In a small water-jet pump, a flooded electric motor drives an impeller some way behind it. Design the shaft between them.

All distances are from the motor's face, along the axis:
- motor shaft: 5 mm diameter, 16 mm long, with a flat 2 mm from its axis;
- boss on the motor's face, round its shaft: 16 mm diameter, 2 mm high;
- opening round the coupling end: 16.2 mm, up to 9 mm from the face;
- from 24 mm on, the shaft runs through a clearance bore of 8.8 mm;
- impeller: 8.15 mm bore, with a 3.1 mm cross hole at 115 mm;
- far bearing: a water-lubricated polymer bush, 8.05 mm bore, from 126 to 138 mm.

It turns at 4,200 rpm with 0.25 N m, 0.5 N m at the peak, and passes 25 N of thrust forward to the motor. It runs in sea water. The yearly need is 12.

Sea water and a polymer bush ask for a smooth shaft that doesn't rust, so it is turned from stainless steel 316.

The shaft is 7.95 mm across, for 0.1 mm of running play in the 8.05 mm bush, and ends at 137 mm, so 11 mm of it is carried. Strength doesn't set this size: even across the pin's hole, 0.5 N m gives only about 7 MPa of shear.

At the motor it grows to a 14 mm head, 19 mm long, which passes the 16.2 mm opening and starts 3 mm from the face, 1 mm clear of the motor's boss. The head is reamed to 5.03 mm, 14 mm deep, and grips 13 mm of the motor's shaft. An M4 set screw bears on the flat. The head leaves it 4.5 mm of wall, about six threads.

The impeller is driven by a 3 mm pin. Its hole is reamed to 2.98 mm, so the pin is tight in the steel and can't creep out.

CAD program (build123d, mm):

```python
"""Pump shaft, along z. The motor's face lies at z = 970, and the impeller's end points to +z."""

from collections import namedtuple
from functools import cache
from build123d import *

DOWEL_PLAY = 0.03
PUMP_MOTOR_X = 970
PUMP_MOTOR_SHAFT = (5, 16)
IMPELLER_X = (1076, 1094)
STATOR_X = (1098, 1122)
PORT_THREAD = (11.11, 1.27)  # 7/16-20 UNF
PITCH = {2: 0.4, 3: 0.5, 4: 0.7, 5: 0.8, 6: 1, 8: 1.25, 10: 1.5, 12: 1.75, PORT_THREAD[0]: PORT_THREAD[1]}
DOWEL_FIT = 0.02
X, Y, Z = Vector(1, 0, 0), Vector(0, 1, 0), Vector(0, 0, 1)
Bore = namedtuple("Bore", "at along d depth kind sink seat lead point", defaults=("drill", 0, None, 0, False))


def tap_drill(hole):
    """Size and depth of the drill that goes before the tap."""
    return round((hole.d - PITCH[hole.d]) * 20) / 20, hole.depth + 1.6 * PITCH[hole.d]


def drill(holes):
    """Cuts the holes into the piece that is being built."""
    for hole in holes:
        r, mouth = hole.d / 2, max(hole.d, hole.sink, hole.seat[0] if hole.seat else 0) / 2
        side = [(mouth, -hole.lead)]
        if hole.seat:
            side += [(mouth, hole.seat[1]), (r, hole.seat[1])]
        elif hole.sink:
            side += [(mouth, 0)] * bool(hole.lead) + [(r, mouth - r)]
        side.append((r, hole.depth))
        if hole.kind == "tap":
            core, depth = tap_drill(hole)
            side += [(core / 2, hole.depth), (core / 2, depth)]
        elif hole.kind == "blind ream":
            side += [(r - 0.1, hole.depth), (r - 0.1, hole.depth + 0.8)]
        place = Plane(origin=Vector(hole.at), z_dir=Vector(hole.along))
        outline = Wire.make_polygon([place.from_local_coords((a, 0, b)) for a, b in [(0, -hole.lead), *side, (0, side[-1][1] + 0.6 * side[-1][0] * hole.point)]])
        revolve(Face(outline), Axis(place.origin, place.z_dir), mode=Mode.SUBTRACT)


Turned = namedtuple("Turned", "outer inner grooves", defaults=(None, ()))


def lathe_lines(turned):
    """The outer and the inner line of a turned piece as (radius, z), with their chamfers."""
    low, high = (0, turned.outer[0][1]), (0, turned.outer[-1][1])
    inner = [*[low] * (turned.inner[0][0] == 0), *turned.inner, *[high] * (turned.inner[-1][0] == 0)] if turned.inner else [low, high]
    ring = [(*p, 0)[:3] for p in [*turned.outer, *inner[::-1]]]
    lines = [], []
    for k, (d, z, edge) in enumerate(ring):
        along, across = edge if isinstance(edge, tuple) else (edge, edge)
        for other in (ring[k - 1], ring[(k + 1) % len(ring)]) if edge else (None,):
            dr, dz = ((other[0] - d) / 2, other[1] - z) if edge else (0, 0)
            share = along / abs(dz) if dz else across / abs(dr) if dr else 0
            lines[k >= len(turned.outer)].append((d / 2 + dr * share, z + dz * share))
    return lines[0], lines[1][::-1]


def turn(turned):
    """Revolves the profile about z, into the piece that is being built."""
    outer, inner = lathe_lines(turned)
    with BuildSketch(Plane.XZ) as profile:
        with BuildLine():
            Polyline(*outer, *inner[::-1], close=True)
        make_face()
        for d, start, end in turned.grooves:
            with Locations((d / 2, start)):
                Rectangle(10, end - start, align=Align.MIN, mode=Mode.SUBTRACT)
    revolve(profile.sketch, Axis.Z)


PUMP_SHAFT_D = 7.95
PUMP_SOCKET = (14, PUMP_MOTOR_X + 3, PUMP_MOTOR_X + 22)
IMPELLER_PIN = 3
IMPELLER_MID = sum(IMPELLER_X) / 2
PUMP_SET_SCREW_X = PUMP_MOTOR_X + 12
PUMP_SHAFT = Turned([(PUMP_SOCKET[0], PUMP_SOCKET[1], 0.5), (PUMP_SOCKET[0], PUMP_SOCKET[2], 0.5), (PUMP_SHAFT_D, PUMP_SOCKET[2]), (PUMP_SHAFT_D, STATOR_X[0] + 9, 0.6)])
PUMP_SHAFT_HOLES = [Bore((0, 0, PUMP_SOCKET[1]), Z, PUMP_MOTOR_SHAFT[0] + DOWEL_PLAY, PUMP_MOTOR_SHAFT[1] - 2, "ream", sink=PUMP_MOTOR_SHAFT[0] + 1, point=True),
                    Bore((0, PUMP_SOCKET[0] / 2, PUMP_SET_SCREW_X), -Y, 4, 5.6, "thread"), Bore((PUMP_SHAFT_D / 2, 0, IMPELLER_MID), -X, IMPELLER_PIN - DOWEL_FIT, PUMP_SHAFT_D, "ream")]


@cache
def make_pump_shaft():
    with BuildPart() as shaft:
        turn(PUMP_SHAFT)
        drill(PUMP_SHAFT_HOLES)
    return shaft.part


result = make_pump_shaft()
```
